Ten times a year we need the body that lets a hand-guided tool turn about a fixed vertical spindle, carrying 1.1 kN down and 230 N m of bending. From its lower end, a 6008 bearing (68 mm outside) sits at 16 to 31 mm and bears the weight, and a 6009 (75 mm outside) at 298.3 to 314.3 mm; their inner rings are pressed on the spindle, and a 58 mm locknut below the lower bearing is tightened with a socket. Plates 9.5 mm thick are welded to the outside at 78 and 213 mm and round the top end, at 344 mm, and a cover with three M4 screws on a 39.7 mm radius closes the bottom.

Both inner rings are tight on the spindle, so both outer rings must slip in: the seats are 68.02 and 75.02 mm. The housing's lower shoulder rests on the 6008. The upper shoulder stays 0.3 mm clear of the 6009, so the two bearings cannot be forced against each other.

I turn it from heavy S235 tube, which welds well. The seats are only roughed at first and bored to size after welding, since the plates will pull the tube out of round.

The ends stay 88.9 mm across to leave metal round the seats and for the cover's threads. Between them the tube is slimmed to 76.2 mm over a 63.5 mm bore. At 230 N m that section sees about 10 MPa. A 70 mm mouth, 15 mm deep, gives the locknut's socket room.

The part in build123d (millimetres):

```python
"""Swivel housing. The tool hangs on the lower bearing, and the upper one takes a push from below; both outer rings slip in."""

import functools
import math
from build123d import *

IN = 25.4
PITCH = {3: 0.5, 4: 0.7, 5: 0.8, 6: 1, 8: 1.25, 10: 1.5, 12: 1.75}
LEAD = 0.5  # lead-in chamfer
HOUSING_L = 344
COLLAR_D, COLUMN_D, COLUMN_BORE, COLLARS = 3.5 * IN, 3 * IN, 2.5 * IN, (58, 54)
LOWER_BEARING, UPPER_BEARING = (40, 68, 15, 49), (45, 75, 16, 54)  # 6008 and 6009: bore, outside, width, inner ring
SEAT_PLAY = 0.02
LOWER_SEAT, UPPER_SEAT = 31, 46
MOUTH_D, MOUTH_L = 70, 15  # room for the socket that sets the locknut
RIM_CIRCLE_R = 39.7
RIM_TAP = 9


def polar(radius, angle, about=(0, 0)):
    return about[0] + radius * math.cos(math.radians(angle)), about[1] + radius * math.sin(math.radians(angle))


RIM_SCREWS = [polar(RIM_CIRCLE_R, angle) for angle in (0, 120, 240)]


def drill_depth(size, depth):
    return depth + 3 * PITCH[size]


@functools.cache
def blind_hole(diameter, depth, thread=0, thread_depth=0):
    """A drilled hole with its point, along -z, tapped if a thread is given."""
    point = diameter / 2 / math.tan(math.radians(59))
    mouth = [(thread / 2, 0), (thread / 2, -thread_depth), (diameter / 2, -thread_depth)] if thread else [(diameter / 2, 0)]
    with BuildPart() as hole:
        with BuildSketch(Plane.XZ):
            Polygon((0, 0), (0, -depth - point), (diameter / 2, -depth), *mouth[::-1], align=None)
        revolve(axis=Axis.Z)
    return hole.part


def tapped_hole(size, depth):
    return blind_hole(round(size - PITCH[size], 1), drill_depth(size, depth), size, depth)


def facing(z, way):
    """A plane at height z that looks up (1) or down (-1) and keeps x."""
    return Plane((0, 0, z), x_dir=(1, 0, 0), z_dir=(0, 0, way))


def half_section(*points):
    """The sketch of a turned piece from (radius, height) corners."""
    with BuildSketch(Plane.XZ) as section:
        with BuildLine():
            Polyline(*points, close=True)
        make_face()
    return section.sketch


COLLAR_STEP = (COLLAR_D - COLUMN_D) / 2
HOUSING_OUTSIDE = [(COLLAR_D / 2 - LEAD, 0), (COLLAR_D / 2, LEAD), (COLLAR_D / 2, COLLARS[0]), (COLUMN_D / 2, COLLARS[0] + 2 * COLLAR_STEP),
                   (COLUMN_D / 2, HOUSING_L - COLLARS[1] - 2 * COLLAR_STEP), (COLLAR_D / 2, HOUSING_L - COLLARS[1]), (COLLAR_D / 2, HOUSING_L - LEAD), (COLLAR_D / 2 - LEAD, HOUSING_L)]
SEAT_D = [bearing[1] + SEAT_PLAY for bearing in (LOWER_BEARING, UPPER_BEARING)]
HOUSING_INSIDE = [(SEAT_D[1] / 2 + 1, HOUSING_L), (SEAT_D[1] / 2, HOUSING_L - 1), (SEAT_D[1] / 2, HOUSING_L - UPPER_SEAT), (COLUMN_BORE / 2, HOUSING_L - UPPER_SEAT),
                  (COLUMN_BORE / 2, LOWER_SEAT), (SEAT_D[0] / 2, LOWER_SEAT), (SEAT_D[0] / 2, MOUTH_L + 1), (MOUTH_D / 2, MOUTH_L), (MOUTH_D / 2, LEAD), (MOUTH_D / 2 + LEAD, 0)]

with BuildPart() as housing:
    revolve(half_section(*HOUSING_OUTSIDE, *HOUSING_INSIDE), Axis.Z)
    with Locations(facing(0, -1)), Locations(*RIM_SCREWS):
        add(tapped_hole(4, RIM_TAP), mode=Mode.SUBTRACT)

result = housing.part
```
